- Gives a screwed-in knob a firm hold on a thin spring strip, inside a candle holder's tube.
- Datum: the strip's inner face; inward means away from the knob.
- Strip: 0.5 mm hard stainless, flat over 9.3 mm, with a hexagonal hole 5.6 mm across flats.
- Outside the strip the tube's wall curves past: 1.6 mm clear at the hole's centre and 1.0 mm at 3.5 mm to either side.
- Knob: a 3.8 mm shank, ending in a square shoulder that must stop 3.3 mm inward. An M3 x 0.5 thread follows, from 4.3 to 8.8 mm inward.
- The knob is tightened by hand and unscrewed for cleaning, and this part must not turn with it.
- Worst load: a 100 N shove on the knob, which puts up to 950 N·mm on the joint and can pull the thread with 500 N.
- Wax and hot water are about. 20,000 a year.

The strip is too thin for a thread and too hard to form round a nut, so the bush itself is formed. It is turned from brass C260, which is ductile enough to rivet.

Its 8 mm body bears on the strip's inner face. A 5.5 mm spigot goes through the hole, is swelled into the hexagon so that it can't spin, and is rolled over to a 7 mm flange. That flange is 0.5 mm thick and stays clear of the tube's wall. A piloted punch keeps the bore to size meanwhile.

The 3.9 mm bore takes the knob's shank with 0.1 mm of play and ends in a seat 3.3 mm inward, where the knob's shoulder tightens. The body is 9 mm long and tapped right through behind the seat, so all 4.5 mm of the knob's thread engages. That is 1.5 diameters, ample for a 500 N pull. How the riveted joint bears the 950 N·mm is to be tested.

CAD program (OpenSCAD, mm):

```openscad
// Thread bush. Riveted on a piloted punch, which keeps the seat to size and swells the spigot into the spine's hexagon.

$fn = 96;
eps = 0.01;

STEM_D = 24;
BORE = 22.4;  // the drawn tube's own; socket for the standard 7/8 inch (22.2) taper candle
COLLAR_GAP = 0.3;
SHANK_D = 3.8;  // runs in the slot and seats in the bush
SHANK_L = 6.5;
THREAD_D = 3;
SLEEVE_D = BORE - 0.5;
STRIP = 0.5;
STRIP_BEND = 2;
RUN = 1;  // the straight after each bend
CORNER_ANGLE = 40;  // the flat spine takes the bush, and its two round corners ride on the bore
BUSH_D = 8;
BUSH_L = 9;
BUSH_SPIGOT = 5.5;
BUSH_ROLL = 7;
BUSH_ROLL_T = 0.5;
BUSH_BORE = SHANK_D + 0.1;  // seat for the shank
BUSH_HEX = BUSH_SPIGOT + 0.1;  // the spine's hole across its flats
COLLAR_X = STEM_D / 2 + COLLAR_GAP;
BEND_R = STRIP_BEND + STRIP / 2;  // of the strip's middle line
WING_R = (SLEEVE_D - STRIP) / 2;
CORNER_X = (WING_R - BEND_R) * cos(CORNER_ANGLE) + RUN * sin(CORNER_ANGLE);
SPINE_X = CORNER_X + BEND_R;
BUSH_X = SPINE_X - STRIP / 2;
BUSH_SEAT = COLLAR_X - SHANK_L - BUSH_X;

module body() {
    translate([0, 0, -BUSH_L])
        cylinder(d = BUSH_D, h = BUSH_L);
}

module spigot() {
    translate([0, 0, -eps])
        cylinder(d = BUSH_HEX / cos(30), h = STRIP + 2 * eps, $fn = 6);
}

module roll() {
    translate([0, 0, STRIP])
        cylinder(d = BUSH_ROLL, h = BUSH_ROLL_T);
}

module seat() {
    translate([0, 0, BUSH_SEAT])
        cylinder(d = BUSH_BORE, h = STRIP + BUSH_ROLL_T - BUSH_SEAT + eps);
}

module thread() {
    translate([0, 0, -BUSH_L - eps])
        cylinder(d = THREAD_D, h = BUSH_L + eps);
}

module bush() {
    difference() {
        union() {
            body();
            spigot();
            roll();
        }
        seat();
        thread();
    }
}

bush();
```
